Two laser pointers, one on each side of an underwater vehicle, put two spots in the camera's picture for scale. Their beams must stay parallel to the hull, so the mounts may not bend or shift. Four mounts a year, port and starboard.

Measure from the hull's axis. A bar on each flank has its outer face 147.5 mm out and is 24 mm high, centred on the axis. It has two M3 threads through its 7 mm, 6 mm above and below the middle. The pointer belongs 151 mm out and 52 mm down. Its barrel is 13.96 mm across and 20 mm long, behind an 18 mm flange. The hull's skin has a radius of 140 mm. Along the hull, 18 mm is free.

A knock in handling can put 50 N on the pointer. Fresh water, with the pointer replaceable.

Stiffness and a true bore matter most, so the arm is milled from 6061-T6, with the pointer's hole reamed to 14 mm, then tumbled.

It is a straight bar, 8 × 16 mm, that hooks over the top of the flank bar with a lip and ends below in an eye 22 mm across. With 50 N on the pointer, the lever to the lower screw is 46 mm. The section there, less its 3.4 mm hole, sees about 17 MPa, far below yield.

Two M3 screws, 12 mm apart, hold the arm, but don't aim it: in their 3.4 mm holes alone it could turn 1.9° either way, which moves a spot 33 mm at 1 m. A 50 N knock along the hull, 52 mm below the screws' middle, would put some 240 N on the lower one, and friction gives only about 250 N (0.15 × 1.7 kN). So screws alone don't keep the beam parallel.

The lip does. It is 4 mm high, reaches 5 mm over the bar and bears on 16 mm of its top, of the 18 mm that are free. The arm is pressed down onto the bar while the screws are tightened to 1 N m. An unevenness of 0.02 mm under the lip then moves a spot 1.3 mm at 1 m. In a knock, the lip's end is a fulcrum 8 mm beside the screws: to slip, the arm must turn about a point 8.5 and 12 mm from them and 55 mm above the pointer. That takes 250 × 20.5 / 55 = 93 N, and still 62 N if friction is only 0.1. A bonded foot would hold too, but would lock in the lamp behind the arm, which comes out forward.

The beam is now as parallel as the bar. The bar's own two M5 screws, 26 mm apart in 5.5 mm holes, let it turn 1.1° either way while it is fitted, or 19 mm at 1 m. So its designer is asked to have it set level with the side rail, within 0.1 mm over its 67 mm foot, before they are tightened; that leaves 1.5 mm at 1 m. The bar's top outer edge is to be broken by 0.3 mm, to clear the lip's corner.

An M3 set screw from below presses the barrel against the top of the bore, which takes out the 0.04 mm of play and lets the pointer be changed. The eye stays 8.7 mm off the hull.

The arm is alike front and back, so one shape, turned round, serves both sides.

CAD program (build123d, mm):

```python
"""Laser arm. The origin lies on the pointer's axis, in the middle of the arm's thickness: 151 out from the hull's axis and 52 below it. X points outward, Y up and Z along the hull."""

from collections import namedtuple
from math import cos, radians, sin
from build123d import *

BAR_Y = (140.5, 147.5)
BAR_W = 24
ARM_T = 16
ARM_W = 8
ARM_LIP = (5, 4)  # reach over the bar's top, and height: it aims the arm, which the screws don't
ARM_SCREW_Z = 6
LASER_AT = (151, -52)
LASER_D = 14
ARM_EYE_D = 22
PITCH = {3: 0.5, 4: 0.7, 5: 0.8, 6: 1, 8: 1.25, 10: 1.5, 12: 1.75}
CLEAR = {3: 3.4, 4: 4.5, 5: 5.5, 6: 6.6, 8: 9}
TAP_DRILL = {3: 2.5, 4: 3.3, 5: 4.2, 6: 5, 8: 6.8, 10: 8.5}
DOWN = (0, 0, -1)
Bore = namedtuple("Bore", "at along d depth kind", defaults=["through"])


def round_z(r, angle, z=0):
    return Vector(r * cos(radians(angle)), r * sin(radians(angle)), z)


def radial(r, angle, z, d, depth, kind="through"):
    """A hole from radius r toward the Z axis."""
    return Bore(round_z(r, angle, z), round_z(-1, angle), d, depth, kind)


def drilled_depth(hole):
    """A blind thread has three pitches of plain hole under it."""
    return hole.depth + 3 * PITCH[hole.d] if hole.kind == "tapped" else hole.depth


def drill(holes):
    tools = []
    for hole in holes:
        r = hole.d / 2
        side = [(r, -1), (r, hole.depth + 0.5), (0, hole.depth + 0.5)]
        if hole.kind == "flat":
            side = [(r, -1), (r, hole.depth), (0, hole.depth)]
        elif hole.kind.startswith("sunk"):
            side = [(r + 3.25, -1), (r, 2.25), *side[1:]]
        elif hole.kind == "tapped":
            core, deep = TAP_DRILL[hole.d] / 2, drilled_depth(hole)
            side = [(r, -1), (r, hole.depth), (core, hole.depth), (core, deep), (0, deep + 0.6 * core)]
        section = Face(Wire.make_polygon([(x, 0, z) for x, z in [(0, -1), *side]]))
        tools.append(Plane(hole.at, z_dir=hole.along) * Solid.revolve(section, 360, Axis.Z))
    add(tools, mode=Mode.SUBTRACT)


ARM_FOOT = BAR_Y[1] - LASER_AT[0]
ARM_HOLES = [
    Bore((0, 0, ARM_T / 2), DOWN, LASER_D, ARM_T, "reamed"),
    *[Bore((ARM_FOOT + ARM_W, z - LASER_AT[1], 0), (-1, 0, 0), CLEAR[3], ARM_W) for z in (-ARM_SCREW_Z, ARM_SCREW_Z)],
    radial(ARM_EYE_D / 2, 270, 0, 3, (ARM_EYE_D - LASER_D) / 2, "tapped through"),
]


def arm_outline():
    with BuildSketch() as outline:
        Circle(ARM_EYE_D / 2)
        with Locations((ARM_FOOT, 0)):
            Rectangle(ARM_W, BAR_W / 2 - LASER_AT[1], align=Align.MIN)
        with Locations((ARM_FOOT - ARM_LIP[0], BAR_W / 2 - LASER_AT[1])):
            Rectangle(ARM_LIP[0] + ARM_W, ARM_LIP[1], align=Align.MIN)
        fillet([v for v in outline.vertices() if 1 < v.Y < ARM_EYE_D], 4)
    return outline.sketch


with BuildPart() as arm:
    extrude(arm_outline(), ARM_T / 2, both=True)
    drill(ARM_HOLES)

result = arm.part
```
